**Job:** press the rear rubber blade of a scrubbing robot's squeegee evenly against its carrier. Cleaners take it off by hand to change the blade.

- Datum: the floor, and the middle of the squeegee.
- The carrier's rear face is an upright arc of radius 550, 370 wide across its chord. Its lower edge is 10 above the floor.
- The blade on it is 3 thick and 31 high, standing on the floor. At work its lower edge folds aft.
- Six M4 thumb screws with 12 mm heads pass through, 22 above the floor, at 3.5°, 10.5° and 17.5° to each side of the middle, square to the arc.
- Turned by hand to about 0.2 Nm, each pulls with about 250 N.
- Always wet, with detergent and grit
- 3,000 a year

Between screws the strip has to hold the rubber down by its own stiffness, in dirty water. I cut it by laser from 1.9 mm stainless 304 and roll it to an inner radius of 553 mm, the back of the blade.

The screws stand 7° apart, or 68 mm. If the rubber spreads 250 N evenly over that span, the bending moment at a screw is 3.7 × 68² / 12 = 1,430 Nmm. Across the hole, 13.5 mm of width remains. With its edges broken, its section modulus is 7.85 mm³, so the stress is 1,430 / 7.85 = 182 MPa. That is below the steel's yield of about 205 MPa, but a wrench would bend it.

The strip is 18 mm high and centred on the screws. Its lower edge lies 13 mm above the floor, which leaves the blade free to fold aft below it. Six plain 4.5 mm holes let the screws pass without threads to clean.

Square corners and the laser's sharp edges can cut a cleaner's wet hands, and the rubber where it folds. So the four corners are rounded to 3 mm, and all edges, the holes' too, are deburred and broken by about 0.3 mm while the strip is still flat.

The model, in OpenSCAD:

```openscad
// Rear blade strip.

$fn = 96;
eps = 0.1;

SIDES = [-1, 1];  // right, left
THIN = 1.9;
SQUEEGEE_L = 370;
SQUEEGEE_W = 28;
REAR_BOW = [550, SQUEEGEE_W / 2];  // radius, y of the crown
REAR_BLADE_T = 3;
BLADE_STRIP_H = 18;
BLADE_SCREWS = [3.5, 10.5, 17.5];  // degrees along the rear face, to each side
BLADE_SCREW_Z = 22;
CLEARANCE_4 = 4.5;
STRIP_CORNER_R = 3;  // spares wet hands; all edges are also deburred and broken by about 0.3, which isn't drawn

// Half the angle that a face of the squeegee spans.
function bow_angle(bow) = asin(SQUEEGEE_L / 2 / bow[0]);

// The place at the blade screws' height on the bow's axis, with y aft through a point of the face.
module along_bow(bow, degrees) {
    translate([0, bow[1] - bow[0], BLADE_SCREW_Z])
        rotate([0, 0, degrees])
            children();
}

// A strip that lies along a face of the squeegee, from this far aft of it.
module bowed(bow, out, t, h) {
    half = bow_angle(bow);
    along_bow(bow, 90 - half)
        rotate_extrude(angle = 2 * half, $fn = 1440)
            translate([bow[0] + out, -h / 2])
                square([t, h]);
}

// What rounding takes off a corner at the origin, with the material at its lower left.
module corner(r) {
    difference() {
        translate([-r, -r]) square(r + eps);
        translate([-r, -r]) circle(r);
    }
}

// The two rounded corners of the strip's right end, through the sheet.
module end_corners(bow, out, t, h, r) {
    along_bow(bow, -bow_angle(bow))
        translate([0, bow[0] + out + t + eps, 0])
            rotate([90, 0, 0])
                linear_extrude(t + 2 * eps)
                    for (j = [0, 1])
                        mirror([0, j])
                            translate([0, h / 2])
                                corner(r);
}

difference() {
    bowed(REAR_BOW, REAR_BLADE_T, THIN, BLADE_STRIP_H);

    for (i = [0, 1])
        mirror([i, 0, 0])
            end_corners(REAR_BOW, REAR_BLADE_T, THIN, BLADE_STRIP_H, STRIP_CORNER_R);

    for (s = SIDES, a = BLADE_SCREWS)
        along_bow(REAR_BOW, s * a)
            translate([0, REAR_BOW[0] + REAR_BLADE_T, 0])
                rotate([-90, 0, 0])
                    cylinder(h = 6, d = CLEARANCE_4, center = true);
}
```
